Please design the red cover that closes the left track of a tabletop crawler between its wheels. It should look like a vented machine panel. It carries nothing but the touch of a hand.

Take x forward, y out from the centreline, z up from the table. The track frame's face is at y 61. It has two seats, 8.4 across and 1 deep, at (x, z) = (−57, 43) and (50, 43), each with an M3 screw coming through from behind.

Keep clear of these turning parts:
- road wheels, 25 across, out to y 78.5, at x −55.5, −21, 16.5 and 50, z 15.9
- upper roller, 18 across, out to y 79, at (−29.5, 46.5)
- idler, 25 across, out to y 78.5, at z 43, adjustable from x 80.5 to 85
- sprocket, 24 across, out to y 74.5, at (−79, 43.5)

The belt runs round all of them, out to y 85. Twenty a year, used indoors.

The plate sits at y 75 to 80, inside the belt's edge. It passes 0.5 mm outside the sprocket but shares its depth with the other wheels, so its outline gives way to them. Scallops of 17 mm radius leave 2.6 mm over the road wheels, and an 11 mm notch leaves 2 mm round the roller. Where the slack idler still reaches behind the front end, a recess leaves a 1.1 mm skin.

Two 8 mm posts, 15 mm long, drop into the frame's seats, which locate the plate. M3 inserts in their ends take the screws from behind, so none shows.

It is printed in PLA with the outer face on the bed and the posts up, which needs no support, and then painted red. Upright grooves 1.2 wide and 2.5 deep suggest the vents without weakening the 5 mm plate through its full thickness.

The model, in CadQuery:

```python
"""Left side plate."""

import cadquery as cq

LEAD = 0.4  # lead-in chamfer
INSERT_ROOM = 6
WHEEL_D = 25
WHEEL_W = 17
ROAD_XS = (-55.5, -21, 16.5, 50)
RUN_Z = 55.5  # tops of the upper wheels
ROLLER_D = 18
IDLER = (82.5, RUN_Z - WHEEL_D / 2)
ROLLER = (-29.5, RUN_Z - ROLLER_D / 2)
WHEEL_Y = 61.5  # inner faces of the wheels
FRAME_Y = 61
PLATE_Y, PLATE_T = 80, 5
PLATE_OUTLINE = [(-72.5, 48), (-71, 37), (-66.5, 26), (65, 26), (71, 44), (71, 48)]
SCALLOP_R, SCALLOP_Z, SCALLOP_BLEND, ROLLER_NOTCH_R = 17, 14, 6, 11
PLATE_SLOT_ROWS, PLATE_SLOT_PITCH, PLATE_SLOT_Z, PLATE_SLOT = [(-62.5, 5), (-14, 14)], 5.6, 37.5, (5.5, 1.2)
PLATE_POSTS, POST_D, POST_SEAT = [(-57, 43), (50, 43)], 8, 1
TAKE_UP = (-2, 2.5)  # the belt's path gets 3.5 shorter or 4.5 longer


def inward(y):
    """Workplane at y from the middle, in x and z, facing the middle."""
    return cq.Workplane("XZ", origin=(0, y, 0))


def insert_pocket(places, y, thread, depth=INSERT_ROOM):
    return inward(y).pushPoints(places).circle((thread + 1) / 2).extrude(-depth)


def peg(places, y, d, length):
    """Pegs with a chamfered tip, from y towards the middle."""
    return inward(y).pushPoints(places).circle(d / 2).extrude(length).faces("<Y").edges().chamfer(LEAD)


def make_left_side_plate():
    plate = inward(PLATE_Y).polyline(PLATE_OUTLINE).close().extrude(PLATE_T)
    for x in ROAD_XS:
        plate = plate.cut(inward(PLATE_Y).moveTo(x, SCALLOP_Z).circle(SCALLOP_R).extrude(PLATE_T))
    plate = (
        plate.edges("|Y")
        .edges("<Z")
        .filter(lambda e: ROAD_XS[0] < e.Center().x < ROAD_XS[-1])
        .fillet(SCALLOP_BLEND)
    )
    plate = (
        plate.copyWorkplane(inward(PLATE_Y))
        .pushPoints([ROLLER])
        .circle(ROLLER_NOTCH_R)
        .cutBlind(PLATE_T)
        .copyWorkplane(inward(PLATE_Y))
        .pushPoints([IDLER])
        .circle(WHEEL_D / 2 + 0.5)
        .cutBlind(PLATE_T)
        .copyWorkplane(inward(PLATE_Y))
        .pushPoints([(x + k * PLATE_SLOT_PITCH, PLATE_SLOT_Z) for x, count in PLATE_SLOT_ROWS for k in range(count)])
        .slot2D(*PLATE_SLOT, angle=90)
        .cutBlind(PLATE_T / 2)
        .copyWorkplane(inward(WHEEL_Y + WHEEL_W + LEAD))  # room for the slack idler
        .pushPoints([(IDLER[0] + TAKE_UP[0], IDLER[1])])
        .circle(WHEEL_D / 2 + 0.5)
        .cutBlind(PLATE_T)
    )
    plate = plate.union(peg(PLATE_POSTS, PLATE_Y - PLATE_T, POST_D, PLATE_Y - PLATE_T - FRAME_Y + POST_SEAT))
    return plate.cut(insert_pocket(PLATE_POSTS, FRAME_Y - POST_SEAT, 3))


result = make_left_side_plate()
```
